The rod of this press cylinder pushes with 34.3 kN, carries no side load and slides 230 mm. Take its rear end face as zero.

That face bears on a web in the aluminium piston. The piston's M50 x 1.5 thread runs from 4 to 17 mm, followed by a 50.1 mm mouth to 22 mm. At the front, a rod end with an M45 x 1.5 plug, 20 mm long, and a 49 mm collar seats at 306 mm. Both joints are tightened to 330 N m.

Inside, a 40 mm screw turns, with a plastic bush 41.6 mm across at its tip. Outside, the rod runs in a PTFE-lined bush of 50 mm bore, then through a lip seal and a wiper for 50 mm rods. Dust and oil mist settle on the part that comes out. We build 400 a year.

The screw needs room inside and the seals want 50 mm outside, so the rod is a tube with a 42 mm bore. Its plain section carries 34.3 kN / 572 mm² = 60 MPa.

The ends decide the material. Around the M45 thread 367 mm² remain, or 94 MPa. The front face under the collar has 289 mm² and sees 119 MPa, with the tightening on top. Tube of 42CrMo4, bought quenched and tempered, takes this.

The front thread is 24 mm deep, so the plug's 20 mm never reach its end and the collar seats on the face. The rear thread is 18 mm long, enough to fill the piston's.

Threads are turned at both ends. The outside is then ground to 49.92 mm, hard chromed and polished, for wear against lips and dust. The outer front edge is chamfered 0.5 mm.

The part in FreeCAD (millimetres):

```python
"""Rod."""

import FreeCAD as App
import Part
from FreeCAD import Vector

EDGE, FINE_EDGE = 0.5, 0.3  # broken edges
LEAD_IN = 1  # chamfer where one piece enters another
SPARE = 15  # from each end of the stroke to its buffer
REAR_L, BARREL_L, FRONT_L = 40, 365, 40
SPIGOT_L = 12
BOSS_L = 25
REAR_STOP_L = 20
STOP_SEAT_L = 5
NUT_FLANGE_T = 14
ROD_SEAT_AT = 83
ROD_D, ROD_PLAY, ROD_SHOWING = 50, 0.08, 15  # chrome takes up half of the play
ROD_ID = 42
ROD_M, ROD_THREAD_L = 50, 18  # into the piston, with thread locker
PLUG_IN_M = 45
ROD_NUT_L = 24
X_BARREL = REAR_L
X_FRONT = X_BARREL + BARREL_L
X_FACE = X_FRONT + FRONT_L
X_SEAM = X_FACE + BOSS_L + ROD_SHOWING
REAR_SEAT_AT = REAR_L + SPIGOT_L - STOP_SEAT_L
X_NUT = REAR_SEAT_AT + REAR_STOP_L + SPARE
X_PISTON = X_NUT + NUT_FLANGE_T
X_ROD = X_PISTON + ROD_SEAT_AT
ROD_L = X_SEAM - X_ROD


def cylinder(d, z0, z1):
    return Part.makeCylinder(d / 2, z1 - z0, Vector(0, 0, z0))


def rims(part, *circles):
    """The round edges about the z axis with these (diameter, z)."""
    return [e for e in part.Edges if isinstance(e.Curve, Part.Circle) and any(abs(e.Curve.Radius - d / 2) < 1e-4 and (e.Curve.Center - Vector(0, 0, z)).Length < 1e-4 for d, z in circles)]


d = ROD_D - ROD_PLAY
rod = cylinder(ROD_M, 0, ROD_THREAD_L)
rod = rod.fuse(cylinder(d, ROD_THREAD_L, ROD_L)).removeSplitter()
rod = rod.cut(cylinder(ROD_ID, 0, ROD_L))
rod = rod.cut(cylinder(PLUG_IN_M, ROD_L - ROD_NUT_L, ROD_L)).removeSplitter()
rod = rod.makeChamfer(LEAD_IN, rims(rod, (ROD_M, 0)))
rod = rod.makeChamfer(EDGE, rims(rod, (d, ROD_L)))
rod = rod.makeChamfer(FINE_EDGE, rims(rod, (ROD_ID, 0)))

result = rod
Part.show(result)
```
